- Holds the compressed-air inlet of a machine in the open, above a cable tray.
- Inlet: bulkhead fitting with an M16 x 1.5 thread 20 mm long, a 19 mm hexagon and push-in ends for 8 mm hose. Its axis runs along the tray, 30 mm above the tray's floor.
- Tray: 2 mm sheet with two 5.5 mm holes in line with the fitting, 23 and 43 mm from the face that the hexagon seats on. M5 x 8 screws come up through them.
- A hose is pushed in and pulled out by hand, with up to 100 N along the axis.
- Other leads lie along one side. On the other, the tray's wall stands 19 mm from the line of the holes, with a bend of 2 mm inside radius at its foot, so keep it under 34 mm wide.
- 40 a year.

The hand load sets the strength. 100 N at 30 mm height bends the foot of the upright with 3 N m. A strip 32 wide and 5 thick sees 3,000 / (32 x 5² / 6) = 22 MPa there, so S235 is ample.

I choose 5 mm for the threads. The M5 screws get six turns in the foot, and the inlet's M16 x 1.5 gets three in the upright, so neither needs a nut. Three turns are few, but air at 6 bar adds only about 30 N.

A width of 32 mm leaves 8 mm of metal on each side of the 16 mm hole, and clears the bend of the tray's wall by 1 mm. The upright is 46 mm tall, which leaves the same above it. Below the hexagon there are 14 mm down to the foot, room for a spanner. The foot is 60 mm long. It is laser-cut, bent once, tapped in a jig and powder coated.

The model, in build123d:

```python
"""Air bracket."""

from functools import cache
from build123d import *

BRACKET_T = 5
SHEET_CORNER = 3
AIR_BRACKET_W = 32
AIR_BRACKET_H = 46
AIR_BRACKET_FOOT = 60
AIR_BRACKET_BOLTS = (28, 48)
AIR_INLET_H = 30
AIR_THREAD = 16
UP = (0, 0, 1)
RIGHT = (1, 0, 0)
BACK = (0, 1, 0)
HANGING = (Align.CENTER, Align.CENTER, Align.MAX)


def row(count, pitch, middle=0):
    return [middle + (i - (count - 1) / 2) * pitch for i in range(count)]


def grid(xs, ys, zs):
    xs, ys, zs = (v if isinstance(v, (list, tuple)) else [v] for v in (xs, ys, zs))
    return [(x, y, z) for x in xs for y in ys for z in zs]


def pair(pitch, middle=0):
    return row(2, pitch, middle)


def place(origin, z=UP, x=None):
    return Plane(origin=origin, z_dir=z, x_dir=x or (BACK if z[0] else RIGHT)).location


def facing(points, way):
    return [place(p, way) for p in points]


def drilled(points, way, d, depth):
    """Holes in the face that looks that way."""
    with Locations(*facing(points, way)):
        Cylinder(d / 2, depth, align=HANGING, mode=Mode.SUBTRACT)


def folded(corners, t, plane, width):
    """Sheet of thickness t, left of the line through the corners, with square bends at an inside radius of t and round corners."""
    corners = [Vector(c) for c in corners]
    ways = [(b - a).normalized() for a, b in zip(corners, corners[1:])]
    lefts = [Vector(-w.Y, w.X) * t for w in ways]
    other = [c + d for c, d in zip(corners, [lefts[0], *(a + b for a, b in zip(lefts, lefts[1:])), lefts[-1]])]
    with BuildSketch(plane) as section:
        with BuildLine():
            Polyline(*corners, *other[::-1], close=True)
        make_face()
        for k, (a, b) in enumerate(zip(ways, ways[1:]), 1):
            outer, inner = (corners[k], other[k]) if a.cross(b).Z > 0 else (other[k], corners[k])
            fillet(section.vertices().sort_by_distance(inner)[0], t)
            fillet(section.vertices().sort_by_distance(outer)[0], 2 * t)
    extrude(section.sketch, amount=width / 2, both=True)
    tips = [plane.from_local_coords((corners[k] + other[k]) / 2 + Vector(0, 0, z)) for k in (0, -1) for z in pair(width)]
    fillet([min(edges(), key=lambda e: (e.center() - tip).length) for tip in tips], SHEET_CORNER)


@cache
def make_air_bracket():
    """Holds the air inlet in the open. z = 0 is the tray's floor; x = 0 is the upright's back, 5 mm behind the face that the hexagon seats on."""
    with BuildPart() as p:
        folded([(0, AIR_BRACKET_H), (0, 0), (AIR_BRACKET_FOOT, 0)], BRACKET_T, Plane.XZ, AIR_BRACKET_W)
        drilled(grid(AIR_BRACKET_BOLTS, 0, BRACKET_T), UP, 5, BRACKET_T)
        drilled([(BRACKET_T, 0, AIR_INLET_H)], RIGHT, AIR_THREAD, BRACKET_T)
    return p.part


result = make_air_bracket()
```
